Design the shaft for a small fan motor. The rotor surrounds the stator and drives the wheel directly, so no drive torque passes through the shaft. Heights are from the fan's mounting face, rising toward the inlet.

- It runs in two 6001 bearings, 12 mm bore, at 32–40 and 102–110 mm. Their inner rings must slide under the preload.
- The rotor's hub, of die-cast aluminium that runs warm, has a 12 mm bore from 120 to 133 mm and must stay fast on the shaft.
- A spring, 13.8 mm inside, sits between front bearing and hub and pushes the rotor forward with 66 N. The shaft must hold against this behind the rear bearing, and come apart for service.
- In a knock the rotor may move back less than 1.5 mm.
- The turning parts weigh 22 N, centred at about 84 mm. The shaft stands upright or level.
- The bearing tube is closed at 14 mm.
- Condensation occurs after cold starts.
- Quantity: 20,000 a year.

Bearings and hub set the 12 mm diameter; strength doesn't. With the shaft level, the rotor's weight bends it most at the hub: 22 N × 36 mm = 0.8 N·m, or about 5 MPa. Condensation decides the material, stainless steel 420. The shaft is turned from bar and ground on its fits.

- **Journals, 11.99 mm.** The 0.01 mm of play lets the spring move the inner rings and take up the bearings' slack.
- **Hub seat, 12.02 mm.** It is 0.02 mm larger than the hub's bore, for a press fit. Plain all along, the seat can't be trusted to stay fast: with the hub 80 K warmer, aluminium outgrows the steel by 12 mm × 80 K × 11.5 × 10⁻⁶/K = 0.011 mm, and an H7 bore, up to 0.018 mm oversize, can take the other 0.009 mm. The spring could then push the rotor off. So the 6 mm next to the collar carry a straight knurl, 12.15 mm across its crests. In the widest bore, and warm, it still bites by 12.15 − 12.018 − 0.011 = 0.12 mm across; the plain length ahead of it keeps the hub true.
- **Collar, 13.5 mm.** Its front face stops the hub at 120 mm when the shaft is pressed in. Its rear face stands 0.5 mm off the front inner ring, so a knock is stopped well before 1.5 mm. It fits inside the spring.
- **Groove, 11.5 mm across and 1.1 mm wide.** A standard 1 mm circlip, with a 0.5 mm shim against the rear bearing, holds the preload and comes off with pliers.

Both ends have 0.5 mm chamfers to lead them in.

The model, in build123d:

```python
"""Shaft."""

from build123d import *

NOSE_Z = 135
HUB_Z = 120
SHAFT_D, SHAFT_Z, SHAFT_CHAMFER, PRESS = 12, 27.5, 0.5, 0.02
JOURNAL_D = SHAFT_D - 0.01  # g6: the inner rings slide under the preload
STOP_D, STOP_GAP = 13.5, 0.5  # a collar that seats on the hub, and meets the front inner ring in a knock
KNURL_D, KNURL_L, KNURL_RIDGES = 12.15, 6, 63  # straight, 0.6 mm pitch, next to the collar: holds the hub when it is warm
BEARING_W = 8
REAR_BEARING_Z = 32
FRONT_BEARING_Z = 102
SHIM_T = 0.5
GROOVE_D = 11.5
GROOVE_W = 1.1
GROOVE_TOP = REAR_BEARING_Z - SHIM_T
TUBE_TOP = FRONT_BEARING_Z + BEARING_W


def turned(*corners):
    """A solid of revolution about Z from corners (r, z) or (r, z, fillet radius)."""
    with BuildPart() as body:
        with BuildSketch(Plane.XZ) as section:
            with BuildLine():
                Polyline([corner[:2] for corner in corners], close=True)
            make_face()
            for r, z, radius in (corner for corner in corners if len(corner) == 3):
                fillet(section.vertices().sort_by_distance((r, z, 0))[0], radius)
        revolve(axis=Axis.Z)
    return body.part


def tube(inner_r, outer_r, z0, z1):
    return turned((inner_r, z0), (outer_r, z0), (outer_r, z1), (inner_r, z1))


with BuildPart() as shaft:
    add(tube(0, JOURNAL_D / 2, SHAFT_Z, HUB_Z))
    add(tube(0, STOP_D / 2, TUBE_TOP + STOP_GAP, HUB_Z))
    add(tube(0, (SHAFT_D + PRESS) / 2, HUB_Z, NOSE_Z))
    rims = shaft.edges().filter_by(GeomType.CIRCLE).sort_by(Axis.Z)
    chamfer([rims[0], rims[-1]], SHAFT_CHAMFER)
    add(tube(GROOVE_D / 2, SHAFT_D, GROOVE_TOP - GROOVE_W, GROOVE_TOP), mode=Mode.SUBTRACT)
    with BuildSketch(Plane.XY.offset(HUB_Z)):
        with PolarLocations(KNURL_D / 2, KNURL_RIDGES):
            Polygon((0, 0), (-0.2, 0.2), (-0.2, -0.2), align=None)  # a ridge, its foot sunk in the seat
    extrude(amount=KNURL_L)

result = shaft.part
```
